Wires run through the hollow shaft of a robot's forearm drive, which spins at up to 5000 rpm, and this part keeps them off it. It stays with the forearm, whose flange is 6 mm thick with a 15 mm hole. Measured back from the flange's front face, the shaft reaches from 7.8 to 81.5 mm with a 16 mm bore, and an encoder with a 17 mm bore ends at 84 mm. Plugs up to 8.4 x 7.4 mm must go through one after another, and the wires twist by 200° each way inside. It must go in from the front, where there is room for a low rim, and can't be reached from behind. Quantity: 500 a year.

Between a 16 mm spinning bore and an 8.4 x 7.4 mm plug, whose diagonal is 11.2 mm, there is little room for a wall. The tube is 14.8 mm outside and 12 mm inside. That gives a 1.4 mm wall and 0.6 mm of air round it, which narrows to 0.4 mm where the barb's slope enters the shaft's front end.

Acetal suits it: it slides well against the twisting wires, turns cleanly from rod, and is springy enough to snap in. The tube is 84.5 mm long over all and ends 1 mm inside the encoder, so that it covers the whole shaft.

A 19 mm rim, 1.5 mm thick, rests on the flange's front. Behind the flange, a barb of 15.6 mm holds it. The barb is squeezed by 0.6/15 = 4% as it passes the hole, which acetal takes briefly, and a slope 2.5 mm long leads it in. No screw or rear access is needed.

The part in build123d (millimetres):

```python
"""Roll sleeve. Its barb snaps in behind the forearm's flange. z runs forward from the elbow's axis; the flange's front face is at z = 172."""

from build123d import *

LEAD_IN = 0.4
ROLL_SEAM = 165
FORE_BACK = 172
SLEEVE_SEAT = 15
ROLL_ENCODER = 88


def rod(d, start, end, d_end=None):
    """A cylinder, or a cone, between two points."""
    start, way = Vector(start), Vector(end) - Vector(start)
    plane = Plane(start, z_dir=way)
    return Solid.make_cone(d / 2, d_end / 2, way.length, plane) if d_end else Solid.make_cylinder(d / 2, way.length, plane)


def cut(*shapes):
    add(list(shapes), mode=Mode.SUBTRACT)


def drill(holes):
    cut(*[rod(h.d, h.at, h.point(h.depth)) for h in holes])
    more = [rod(h.core, h.at, h.point(h.core_depth)) for h in holes if h.kind == "tap" and h.blind]
    more += [rod(h.d - 0.2, h.at, h.point(h.depth + 1)) for h in holes if h.kind == "ream" and h.blind]
    more += [rod(h.sink[0], h.point(-0.01), h.point(h.sink[1])) for h in holes if h.sink]
    more += [rod(h.cone, h.at, h.point((h.cone - h.d) / 2), h.d) for h in holes if h.cone]
    more += [rod(h.core, h.point(h.passage), h.point(h.passage + 0.27 * h.core), h.core / 10) for h in holes if h.passage]
    if more:
        cut(*more)


def half_section(points, edge=LEAD_IN):
    """A turned piece's half section through (diameter, z), its outside corners chamfered."""
    pts = [Vector(d / 2, z) for d, z in points]
    turning = sum(a.cross(b).Z for a, b in zip(pts, pts[1:] + pts[:1]))
    out = []
    for a, b, c in zip(pts[-1:] + pts[:-1], pts, pts[1:] + pts[:1]):
        u, v = b - a, c - b
        sharp = edge and b.X > 0 and u.cross(v).Z * turning > 0 and abs(u.dot(v)) < 1e-6 and min(u.length, v.length) > 2.4 * edge
        out += [b - u.normalized() * edge, b + v.normalized() * edge] if sharp else [b]
    return Face(Wire.make_polygon([(p.X, 0, p.Y) for p in out]))


def turned(points, holes=(), edge=LEAD_IN):
    with BuildPart() as part:
        revolve(half_section(points, edge), Axis.Z)
        if holes:
            drill(holes)
    return part.part


def steps(*runs):
    """The corners of a stepped outline from (diameter, from, to)."""
    return [(d, z) for d, *ends in runs for z in ends]


ROLL_SLEEVE, ROLL_SLEEVE_BORE = 14.8, 12  # the wrist motors' plugs pass one by one, beside the wires

start, barb, top = ROLL_ENCODER + 1, ROLL_SEAM + 1, FORE_BACK + 1.5

result = turned(steps((ROLL_SLEEVE, start, barb - 3), (15.6, barb - 0.5, barb), (SLEEVE_SEAT, barb, FORE_BACK), (19, FORE_BACK, top), (ROLL_SLEEVE_BORE, top, start)))
```
